Below each motor of a spray drone, a stem holds the nozzles clear of the pod; the liquid runs in a separate hose. The stem's upper end stands against a shoulder in a plastic socket, which is the datum. The socket's bore is 14.1 mm wide there and widens to 14.9 mm at its mouth, 44 mm below. The nozzle body begins 96 mm below the datum, with a bore of 14.1 mm that is 17 mm deep, and an M3 screw in its side clamps the stem. A plant caught by the spray tips, 198 mm below the datum, can pull sideways with 50 N. Spray mist and rinsing water reach the stem, and 4,000 are needed a year.

Both bores are round and nothing flows through the stem, so plain tube does the job: 14 mm outside and 96 + 17 = 113 mm long, sawn square. Adhesive fills the taper of the upper bore.

The wall is the real choice. The stem bends most at the socket's mouth, 154 mm above the tips: 50 N x 0.154 m = 7.7 N m. A 1 mm wall has a section modulus of 124 mm³, which gives 62 MPa. Aluminium 6063-T6 yields at well over twice that. A solid bar would be stronger than the lance needs and weigh nearly four times as much, at the end of a long arm; the tube weighs about 12 g.

The nozzle body's screw bears on the plain outside, so no hole weakens the tube. Tumbling takes off the saw's burrs, and anodising protects the metal against spray.

CAD program (FreeCAD, mm):

```python
"""Lance stem. Its lower end is at z = 0; its upper end, which stands on the datum, is at z = 113."""

import FreeCAD as App
import Part
from FreeCAD import Vector

STEM_D = 14
STEM_WALL = 1
STEM_Z = (-139, -26)   # heights of both ends from the axis of the drone's arm; only their difference is used here

bore = STEM_D - 2 * STEM_WALL
d = STEM_D
length = STEM_Z[1] - STEM_Z[0]

result = Part.makeCylinder(d / 2, length).cut(Part.makeCylinder(bore / 2, length))
Part.show(result)
```
